- Foot of a 560 kg floor-standing welding robot; its cables enter here. 1,500 a year.
- Datum: floor and vertical turning axis, x to the rear.
- Floor studs: four M20 at x −188 and 172, y ±228.
- Turning reducer: disc of 244 mm, underside 180 mm up, twelve tapped M16 on a 200 mm circle, a 10 mm dowel at x −100. Its spent grease comes down at y 61 and must reach a plug outside.
- Cable pipe of 68 mm on the axis, fitted from below, flange 106 mm.
- Connector plate on an upright face at x 292. Its plugs and boards need an opening about 310 × 120 mm.
- End-stop lever, 42 mm wide, on a 25 mm shouldered pivot at x 198, height 180. It swings 40° each way, then must rest.
- A dog on the column sweeps past 234 mm up. It meets a pin that stands on the lever, 48 mm from the pivot.
- Loads: 7,800 N m tilting, 4,900 N m turning, 50 kN on the lever's pin in a crash, at the dog's height.
- Two cable bundles, 19 and 21 mm thick, coil inside. Floor dust must stay out.
- Also screwed on: four M12 lifting eyes, a fork bracket on each side at the rear, a zero-mark bracket at x −205, earth screws, and two brackets that the cables are tied to.

The base needs a stiff deck over a large hollow room, so it is sand cast in ductile iron round one core. The room is open underneath. That carries the core, and lets the fitter reach the twelve M16 screws.

Tilting along x puts 7,800 / 0.36 = 21.7 kN on a pair of studs, about 11 kN each. The column turns, though, and tilting toward a corner loads one stud most: 7,800 / 2 × √(1/0.36² + 1/0.456²) = 13.8 kN. Only four milled feet touch the floor. The rest of the casting stands at least 7 mm clear, and the bottom cover's screw heads 3 mm, so a bump of less than 3 mm between the feet can't rock it.

Under the reducer the deck is 24 mm thick. A register 4 mm deep centres the 244 mm disc, and a 68 mm bore takes the pipe.

The lever lies in a milled pocket whose walls stop it at 40°. Its pivot's shoulder is sunk 15 mm into the iron, so crash force doesn't bend the thread alone.

A rebate at 11 mm height takes a 3 mm bottom cover, and leaves its screw heads 3 mm off the floor. Gutters drain the deck at both sides.

The part in CadQuery (millimetres):

```python
"""Base."""

import math
import cadquery as cq


def pos(x, y=0, z=0):
    return cq.Location(cq.Vector(x, y, z))


def up(z):
    return pos(0, 0, z)


def spun(angle):
    return cq.Location(cq.Vector(0, 0, 0), cq.Vector(0, 0, 1), angle)


def tipped(angle):
    return cq.Location(cq.Vector(0, 0, 0), cq.Vector(1, 0, 0), angle)


WORLD = cq.Location()
FLIP = tipped(180)
ALONG_X = cq.Plane.named("YZ").location
SIDE = tipped(90)
STOCK = 3
DRAFT = 1.5
LEAD = 0.5
SHEET = 3
THREADS = {  # pitch, head, key, clearance hole, counterbore
    3: (0.5, 5.5, 2.5, 3.4, 6.5), 4: (0.7, 7, 3, 4.5, 8), 5: (0.8, 8.5, 4, 5.5, 10), 6: (1, 10, 5, 6.6, 11), 8: (1.25, 13, 6, 9, 14.5),
    10: (1.5, 16, 8, 11, 18), 12: (1.75, 18, 10, 13.5, 20), 16: (2, 24, 14, 17.5, 26), 20: (2.5, 30, 17, 24, 40)}
GLAND_WIDE = 3.4
GLAND_DEEP = 2


def polar(r, angle):
    return r * math.cos(math.radians(angle)), r * math.sin(math.radians(angle))


def circle_of(r, count, first=0):
    return [polar(r, first + k * 360 / count) for k in range(count)]


def corners_of(x0, x1, y0, y1, *radius):
    return [(x0, y0, *radius), (x1, y0, *radius), (x1, y1, *radius), (x0, y1, *radius)]


def both_sides(*half):
    """Points, and their mirror images across X in the way back."""
    return [*half, *[(x, -y, *rest) for x, y, *rest in half[::-1] if y]]


def seats(frame, points):
    return [frame * pos(*p) for p in points]


def radial(frame, r, angle):
    return [frame * spun(angle) * pos(r)]


class Screws:
    """A pattern of screws. Their heads bear on the seats, and the tapped piece begins a grip below."""

    def __init__(
        self,
        name,
        d,
        length,
        grip,
        seats,
        sunk=0,  # height of the counterbore over the seat
        spot=0,  # diameter of a spot face on the tapped piece
        through=0,  # the tap drill goes on to this depth
        fine=0,
        spare=2,  # pitches that the tap goes past the screw's tip
    ):
        self.name, self.d, self.length, self.grip, self.seats = name, d, length, grip, seats
        self.sunk, self.spot, self.through, self.fine, self.spare = sunk, spot, through, fine, spare

    @property
    def pitch(self):
        return self.fine or THREADS[self.d][0]

    @property
    def tapped(self):
        return self.length - self.grip + self.spare * self.pitch

    @property
    def tap_drill(self):
        return round(self.d - self.pitch + 0.01, 1)

    @property
    def drilled(self):
        return self.through or self.tapped + 2 * self.pitch


class Dowels:
    """Pins that stand half in each of two pieces; the seats lie in the joint."""

    def __init__(self, name, d, length, seats):
        self.name, self.d, self.length, self.seats = name, d, length, seats

    @property
    def reamed(self):
        return self.length / 2 + 1

    @property
    def pilot(self):
        return self.d - (0.2 if self.d <= 13 else 0.5)


class Bore:
    """A stepped bore: (diameter, depth) from its mouth inward. The steps that are seats get a lead-in."""

    def __init__(self, mouth, steps, seats=(0,)):
        self.mouth, self.steps, self.seats = mouth, steps, seats


class Pad:
    """A milled face, long along the x of its seat."""

    def __init__(self, seat, long, wide):
        self.seat, self.long, self.wide = seat, long, wide


J1_SEAT = 180
J1_CARRIER = 122
J1_PIPE = 68
PIPE_FLANGE = 5
BASE_FRONT, BASE_REAR, BASE_HALF, BASE_SIDE, FOOT_SIDE = -224, 292, 184, 256, 267
BASE_RELIEF, FOOT_TOP, LEDGE, GUTTER_BOSS, DECK_UNDER, DECK, HUMP = 7, 29, 128, 170, 156, 178, 198
PLATE, WINDOW = 8, (-158, 158, 24, 150)
FLOOR_CROSS, FLOOR_SEAT, FLOOR_LAND, FLOOR_STEP, FOAM = ((-217, 285, 176), (-149, 93, 250)), 11, 16, 2, (8, 3)
REAR = pos(BASE_REAR) * ALONG_X
PANEL = REAR * up(PLATE)
STOP_PIVOT = 198
STOP_HALF = 21
STOP_SWING = 40
STOP_SHOULDER = 25
STOP_SUNK = 15
STOP_HOME = pos(STOP_PIVOT, 0, J1_SEAT)
ZERO_HOME = pos(-205, 0, J1_SEAT)
ANCHORS = Screws("Anchor stud", 20, 27, 27, seats(up(27), corners_of(-188, 172, -228, 228)), sunk=6)
EYES = Screws("Lifting eye", 12, 20, 0, [pos(x, side * y, LEDGE - 2) * spun(a) for x, y, a in ((-126, 222, -50), (240, 212, 15)) for side in (-1, 1)], spot=32)
PLATE_SCREWS = Screws("Connector plate screw", 6, 20, PLATE, seats(PANEL, [(y * side, z) for side in (-1, 1) for y, z in ((214, 26), (214, 106), (140, 172), (48, 166))]))
STOP_SOCKET, STOP_SCREW = Bore(STOP_HOME, [(STOP_SHOULDER, STOP_SUNK)]), Screws("Stop pivot", 20, 27, 0, [STOP_HOME * up(-STOP_SUNK)], spare=1.5)
ZERO_SCREWS = Screws("Zero bracket screw", 8, 40, 28, seats(ZERO_HOME * up(28), [(0, -22), (0, 22)]))
SIDE_PADS = [Pad(pos(268, side * 237, 66) * tipped(-90 * side), 40, 124) for side in (-1, 1)]
SIDE_HOLES = Screws("Fork bracket hole", 12, 16, 0, [pad.seat * pos(0, z * side) for pad, side in zip(SIDE_PADS, (1, -1)) for z in (42, -20)])
EARTH_SCREW = Screws("Earth screw", 6, 12, 0, [SIDE_PADS[0].seat * pos(2, -48)])
BASE_BOND = Screws("Base earth screw", 6, 12, 1, [pos(*at, 124) * FLIP for at in ((130, -136), (200, 136))], spot=26)
FLOOR_SCREWS = Screws("Bottom cover screw", 5, 10, SHEET, seats(up(FLOOR_SEAT - SHEET) * FLIP, both_sides(
    (277, 47), (277, 140), (205, 168), (110, 168), (60, 242), (-28, 242), (-116, 242), (-156, 168), (-209, 130), (-209, 43))))
GUTTER_SCREWS = Screws("Gutter screw", 10, 12, 0, [pos(-18, -183, GUTTER_BOSS - 2)], spot=18)
BASE_FEET = [Pad(pos(x, side * 222) * spun(90) * FLIP, 96, wide) for x, wide in ((-190, 72), (168, 84)) for side in (-1, 1)]
BASE_BACK = Pad(REAR * pos(0, 102), 2 * BASE_SIDE, 196)
BASE_TOP, ZERO_PAD = Pad(up(J1_SEAT + 4), 272, 272), Pad(ZERO_HOME * spun(90), 78, 32)
BASE_REGISTER = Bore(up(J1_SEAT + 4), [(2 * J1_CARRIER, 4), (J1_PIPE, 34)], (0, 1))
BASE_UNDER = Bore(up(DECK_UNDER - STOCK) * FLIP, [(240, STOCK), (J1_PIPE + 2 * GLAND_WIDE, STOCK + GLAND_DEEP)], ())
J1_OUT = Screws("J1 output screw", 16, 45, J1_SEAT - DECK_UNDER, seats(up(DECK_UNDER) * FLIP, circle_of(100, 12, 15)))
J1_DOWEL = Dowels("J1 dowel", 10, 20, radial(up(J1_SEAT) * FLIP, 100, 180))
J1_PIPE_HOME = up(DECK_UNDER)
J1_PIPE_SCREWS = Screws("J1 pipe screw", 6, 16, PIPE_FLANGE, seats(J1_PIPE_HOME * FLIP * up(PIPE_FLANGE), circle_of(45, 4, 45)))
J1_OUTLET = Screws("J1 outlet plug", 12, 12, 0, [pos(0, 181, 167) * tipped(-90)], spot=20, through=125, fine=1.5)
J1_DRAIN = Screws("J1 drain", 8, 0, 11, [pos(0, 61, J1_SEAT)])
BRACKET_THICK = 3
BRACKET_HOLES = [(0, -10), (0, 10)]
BRACKETS = {"base": pos(112, 122, 70) * spun(155) * FLIP, "deck": pos(150, 66, 118) * spun(150) * FLIP}
BRACKET_SCREWS = {where: Screws(f"{where.capitalize()} bracket screw", 5, 10, BRACKET_THICK, seats(home * up(BRACKET_THICK), BRACKET_HOLES))
                  for where, home in BRACKETS.items()}
BRACKET_SEATS = {where: Bore(home * pos(2, 0, STOCK), [(46, STOCK)], ()) for where, home in BRACKETS.items()}


def rounded(wire, corners, on):
    """Rounds the corners (x, y, radius) of a flat wire and lays it on its plane, ready to extrude."""
    face = cq.Face.makeFromWires(wire)
    for x, y, *radius in corners:
        if radius:
            corner = min(face.Vertices(), key=lambda v: (v.Center() - cq.Vector(x, y, 0)).Length)
            face = face.fillet2D(radius[0], [corner])
    return cq.Workplane(cq.Plane(on)).newObject([face.outerWire().moved(on)]).toPending()


def outline(corners, on=WORLD):
    """A polygon with corners (x, y) or (x, y, radius)."""
    return rounded(cq.Wire.makePolygon([cq.Vector(c[0], c[1], 0) for c in corners], close=True), corners, on)


def disc(r, on=WORLD):
    return cq.Workplane(cq.Plane(on)).circle(r)


def slab(long, wide, radius, on=WORLD):
    return outline(corners_of(-long / 2, long / 2, -wide / 2, wide / 2, *[radius] * bool(radius)), on)


def keyhole(r, corners, on=WORLD):
    """A circle that runs on by its two tangents into corners, which go round counter-clockwise."""
    def touch(x, y, side):
        return math.degrees(math.atan2(y, x) + side * math.acos(r / math.hypot(x, y)))
    start, end = touch(*corners[-1][:2], 1), touch(*corners[0][:2], -1)
    arc = [polar(r, a) for a in (start, start + (end - start) % 360 / 2, end)]
    wire = (
        cq.Workplane()
        .moveTo(*arc[0])
        .threePointArc(arc[1], arc[2])
        .polyline([c[:2] for c in corners], includeCurrent=True)
        .close()
        .val()
    )
    return rounded(wire, corners, on)


def turned(profile):
    """A round body from its half section (radius, height)."""
    return cq.Workplane("XZ").polyline(profile).close().revolve(360, (0, 0, 0), (0, 1, 0))


def loft(*sketches):
    return cq.Workplane(obj=cq.Solid.makeLoft([sketch.val() for sketch in sketches]))


def sink(body, profile, places):
    """Takes a round tool's half section away at each place."""
    tool = turned(profile).val()
    return body.cut(cq.Workplane().newObject([tool.moved(place) for place in places]))


def drill_point(d, z):
    return [(d / 2, z), (0, z - 0.3 * d)]


def clear(body, *patterns):
    """Clearance holes, with their counterbores."""
    for s in patterns:
        hole, wide = [d / 2 for d in THREADS[s.d][3:]]
        top = [(0, s.sunk), (wide, s.sunk), (wide, 0), (hole, 0)] if s.sunk else [(0, 0.5), (hole, 0.5)]
        body = sink(body, [*top, (hole, -s.grip - 0.5), (0, -s.grip - 0.5)], s.seats)
    return body


def tap(body, *patterns):
    """Tapped holes, with their spot faces."""
    for s in patterns:
        top = [(0, 6), (s.spot / 2, 6), (s.spot / 2, 0), (s.d / 2, 0)] if s.spot else [(0, 1), (s.d / 2, 1)]
        body = sink(body, [*top, (s.d / 2, -s.tapped), (s.tap_drill / 2, -s.tapped), *drill_point(s.tap_drill, -s.drilled)],
                    [seat * up(-s.grip) for seat in s.seats])
    return body


def ream(body, pins):
    """Reamed holes in the piece over the joint."""
    r = pins.d / 2
    return sink(body, [(0, 0.5), (r, 0.5), (r, -pins.reamed), (pins.pilot / 2, -pins.reamed), *drill_point(pins.pilot, -pins.reamed - 1)],
                [s * FLIP for s in pins.seats])


def bore(body, *bores):
    for b in bores:
        profile, z = [], 0
        for k, (d, deep) in enumerate(b.steps):
            profile += [(d / 2 + LEAD, z), (d / 2, z - LEAD)] if k in b.seats else [(d / 2, z)]
            profile, z = profile + [(d / 2, -deep)], -deep
        body = sink(body, [(0, 0.5), (profile[0][0], 0.5), *profile, (0, z)], [b.mouth])
    return body


def face_off(body, *pads, deep=12):
    for pad in pads:
        body = body.cut(slab(pad.long + 4, pad.wide + 4, 0, pad.seat).extrude(deep))
    return body


def bracket_boss(where, tall):
    """The cast boss under a tie bracket."""
    return disc(19 + tall * 0.05, BRACKETS[where] * pos(2, 0, -tall)).extrude(tall + STOCK, taper=2.5)


def bracket_seat(body, *places):
    for where in places:
        body = tap(bore(body, BRACKET_SEATS[where]), BRACKET_SCREWS[where])
    return body


def lump(sketch, high, edge=0, taper=DRAFT):
    """A drafted cast body with its far edges rounded."""
    body = sketch.extrude(high, taper=taper)
    if edge:
        body = body.faces(">Z" if high > 0 else "<Z").edges().fillet(edge)
    return body


def rim_of(body):
    """The edges round the faces that look up."""
    edges = [e for face in body.faces().vals() if face.normalAt().z > 0.5 for e in face.Edges()]
    return [e for e in edges if sum(e.isSame(other) for other in edges) == 1]


def stop_pocket(inset=0, z=0):
    """The stop lever swings in it until its flank lies on the wall."""
    x, y, _ = (spun(STOP_SWING) * pos(64 - inset, STOP_HALF + 0.1 - inset)).toTuple()[0]
    return keyhole(STOP_HALF + 0.1 - inset, both_sides((x, -y, 11), (74 - inset, -y, 11)), STOP_HOME * up(z))


def floor_plan(inset, z=0):
    (front, rear, half), (left, right, reach) = [(x0 + inset, x1 - inset, y - inset) for x0, x1, y in FLOOR_CROSS]
    tip, nook = 30 - inset, 4 + inset
    return outline(both_sides((rear, half, tip), (right, half, nook), (right, reach, tip), (left, reach, tip), (left, half, nook), (front, half, tip)), up(z))


def side_casting(floor, rear):
    side = lump(outline(corners_of(-157, 100, 150, BASE_SIDE, 10), floor), DECK - BASE_RELIEF)
    side = side.cut(outline([(140, DECK - 0.5), (178, DECK - 0.5, 30), (262, 155), (262, 190), (140, 190)], ALONG_X).extrude(200, both=True))
    side = side.newObject(rim_of(side)).fillet(4)
    side = (
        side
        .cut(lump(outline(corners_of(-200, -92, 184, 300, 20), up(LEDGE + 60)), -60, 5, 8))  # ledge of the front eye
        .union(lump(slab(24, 22, 5, pos(-74, 238, 140)), 26, 2, 3))
        .union(lump(outline(corners_of(208, rear, 150, 236, 6), floor), LEDGE - BASE_RELIEF, 4))
        .union(lump(outline(corners_of(250, 286, 200, 243, 3), floor), LEDGE - BASE_RELIEF - 3))
        # the back wall runs down to the rear eye's ledge
        .union(loft(*[outline(corners_of(x, rear, 160, y, 3), up(z)) for x, y, z in ((275, 208, LEDGE - 2), (278, 178, DECK - 2))]))
    )
    for x in (-156, 209):  # round backs of the anchors' niches
        side = side.union(lump(outline([(-34, -10), (-34, 0), (0, 0, 28), (0, 34), (10, 34), (10, -10)], floor * pos(x, BASE_HALF - 1)), LEDGE - BASE_RELIEF - 3))
    side = side.union(lump(slab(48, 54, 8, pos(-194, 151, DECK - 6)), 9, 1.5))  # land on the deck's front corner
    for foot in ([(BASE_FRONT, 150), (-150, 150), (-150, 250), (-156, FOOT_SIDE), (-198, FOOT_SIDE), (BASE_FRONT, 238)],
                 [(90, 150), (215, 150), (208, FOOT_SIDE), (165, FOOT_SIDE), (160, 254), (90, 254)]):
        side = side.union(lump(outline(foot, floor), FOOT_TOP - BASE_RELIEF, 2))
    for sole in ([(BASE_FRONT, 178), (-156, 178), (-156, FOOT_SIDE), (-198, FOOT_SIDE), (BASE_FRONT, 238)],
                 [(128, 178), (208, 178), (208, FOOT_SIDE), (165, FOOT_SIDE), (160, 254), (128, 254)]):
        side = side.union(lump(outline(sole, floor), -BASE_RELIEF - STOCK))
    return side


def base_casting():
    floor, rear = up(BASE_RELIEF), BASE_REAR + 8
    side = side_casting(floor, rear)
    hump = (
        loft(outline(corners_of(150, rear - 4.6, -179, 179, 4), up(DECK - 6)), outline(corners_of(150, rear - 5.5, -152, 152, 4), up(HUMP)))
        .cut(turned([(0, DECK), (186, DECK), (232, HUMP + 1), (0, HUMP + 1)]))
        .cut(lump(stop_pocket(STOCK, 2), 24, taper=-2))
    )
    base = (
        lump(outline(corners_of(BASE_FRONT, rear, -BASE_HALF, BASE_HALF, 12), floor), DECK - BASE_RELIEF, 4)
        .union(side)
        .union(side.mirror("XZ"))
        .union(hump)
    )
    for way in (-1, 1):  # the gutters that drain the deck
        base = base.cut(loft(*[outline([(-44 + k, z, 14), (12 - k, z, 14), (76 - k, z + 60), (-98 + k, z + 60)], pos(0, way * y) * SIDE)
                               for y, z, k in ((140, DECK + 1, 10), (262, 116, 0))]))
    base = (
        base
        .union(lump(slab(28, 72, 12, pos(-18, -160, 136)), GUTTER_BOSS - 136, 2, 3))
        .union(lump(outline(corners_of(-16, 16, 128, 184, 3), up(136)), J1_SEAT - 136, 2))  # boss of the grease outlet
        .union(lump(disc(135, up(DECK - 1)), J1_SEAT + 5 + STOCK - DECK))
        .union(lump(slab(28, 74, 6, ZERO_HOME * up(-6)), 6 + STOCK))
        .union(lump(disc(STOP_HALF - 1, STOP_HOME * up(-3)), 3 + 2))
        # the room for the harness, open underneath
        .cut(lump(outline(corners_of(-208, 276, -128, 128, 20), floor), DECK_UNDER + 2 - BASE_RELIEF, 8, 2))
        .cut(lump(outline(corners_of(70, 276, -168, 168, 20), floor), DECK_UNDER - BASE_RELIEF, 8, 2.2))
        .cut(lump(outline(corners_of(-140, 84, -241, 241, 20), floor), 86, 8, 2))
        .cut(lump(outline(corners_of(-206, -80, -168, 168, 20), floor), 140, 8, 2.2))
        .union(floor_plan(2, BASE_RELIEF).extrude(WINDOW[2] - BASE_RELIEF))  # the ledge for the bottom cover
        .cut(lump(floor_plan(FLOOR_LAND + FOAM[0] + 1, BASE_RELIEF), WINDOW[2]))
        .union(lump(disc(118, up(DECK_UNDER + 3)), -3 - STOCK))
        .cut(disc(31, up(DECK_UNDER - STOCK)).extrude(40, taper=2))
        .union(bracket_boss("base", 90))
        .union(bracket_boss("deck", 42))
        .union(lump(disc(24, pos(STOP_PIVOT, 0, DECK_UNDER + 4)), -42, 4, 3))
    )
    for seat in BASE_BOND.seats:
        base = base.union(lump(disc(12, seat * up(-36)), 37, taper=2.5))
    return (
        base
        .cut(outline(corners_of(*WINDOW, 10), REAR * up(-26)).extrude(40))
        .cut(slab(600, 600, 0, REAR * up(STOCK)).extrude(40))
    )


base = face_off(base_casting(), *BASE_FEET, BASE_BACK, BASE_TOP, ZERO_PAD, *SIDE_PADS)
base = (
    base
    .cut(stop_pocket().extrude(HUMP - DECK))
    .cut(floor_plan(0, FLOOR_SEAT).extrude(-FLOOR_SEAT))
    .cut(floor_plan(FLOOR_LAND, FLOOR_SEAT).extrude(FLOOR_STEP))
)
base = bore(base, BASE_REGISTER, BASE_UNDER, STOP_SOCKET)
base = bracket_seat(base, "base", "deck")
base = clear(base, ANCHORS, J1_OUT, J1_DRAIN)
base = tap(base, EYES, GUTTER_SCREWS, PLATE_SCREWS, STOP_SCREW, ZERO_SCREWS, SIDE_HOLES, EARTH_SCREW, BASE_BOND, J1_PIPE_SCREWS, FLOOR_SCREWS, J1_OUTLET)
base = ream(base, J1_DOWEL)

result = base
```
